Inside a column, a steel bar of 24 kg hangs on two ropes and moves up and down by hand force, at up to about 0.5 m/s. It must not knock or scrape against the anodised aluminium shaft. Design the guide that goes on each end of the bar, the same at top and bottom: 300 a year.

From the bar's axis, the shaft's walls are at x ±53, y −32 and y +27, with inside corners of 2 mm radius. A rib 36 mm wide in the middle of the front wall stands in to y = −28, and screw ends may lie flush in it. Beside the rib, M4 screws end at least 0.6 mm below the front wall's face, and an M8 parking screw at x −40, backed out in use, ends flush with it; the lower guide passes them all. The bar is 100 × 50 mm and has M6 threads in its ends at x ±35, y 0. At the top the ropes' fittings, 11.5 mm across their nuts, stand at (9.8, 10) and (−9.8, −10). Side loads are slight, no grease is allowed, and noise matters.

Acetal slides dry and quietly on anodised aluminium. A flat plate 8 mm thick is enough for the slight side load, and laser cutting gives the whole outline without a tool.

The outline follows the shaft with 0.4 mm of play on all sides: 105.2 × 58.2 mm. It stands 2.6 mm proud of the bar at the sides and 1.6 mm at the back, so steel can't touch. Corners of 4 mm radius clear the shaft's 2 mm ones.

In front a notch, 40 mm wide and 5.5 mm deep, keeps about 2 mm off the rib, so the shoe never runs over the screw ends in it. Beside the rib the lower shoe does pass over screw ends. The M4 ones lie deep enough, but the parking screw's is flush, and half a turn too far in, 0.6 mm, is more than the 0.4 mm of play. It must be backed out until its end lies 1 mm below the wall's face, and locked there. A 36 mm square window lets the ropes' fittings through with 2 mm to spare. About 8 mm of plastic remain between window and notch. Two 6.6 mm holes take the screws, and the shape suits either end.

The model, in build123d:

```python
"""Guide shoe."""

from build123d import *

PILLAR_W = 116
PILLAR_FRONT = 6
PILLAR_BACK = 78
PILLAR_WALL, PILLAR_FACE, RAIL_PAD_W, RAIL_PAD_T = 5, 8, 36, 12
WEIGHT_AT = (0, 46)
SHOE_T = 8
SHOE_PLAY = 0.4
SHOE_SCREW_X = 35
CLEAR = {2: 2.4, 3: 3.4, 4: 4.5, 5: 5.5, 6: 6.6, 8: 9, 10: 11}

front, back = PILLAR_FRONT + PILLAR_FACE + SHOE_PLAY - WEIGHT_AT[1], PILLAR_BACK - PILLAR_WALL - SHOE_PLAY - WEIGHT_AT[1]
with BuildPart() as shoe:
    with BuildSketch():
        with Locations((0, (front + back) / 2)):
            RectangleRounded(PILLAR_W - 2 * (PILLAR_WALL + SHOE_PLAY), back - front, 4)
        with Locations((0, front)):
            RectangleRounded(RAIL_PAD_W + 4, 2 * (RAIL_PAD_T - PILLAR_FACE + 1.5), 3, mode=Mode.SUBTRACT)
        RectangleRounded(36, 36, 6, mode=Mode.SUBTRACT)
        with Locations((-SHOE_SCREW_X, 0), (SHOE_SCREW_X, 0)):
            Circle(CLEAR[6] / 2, mode=Mode.SUBTRACT)
    extrude(amount=SHOE_T)

result = shoe.part
```
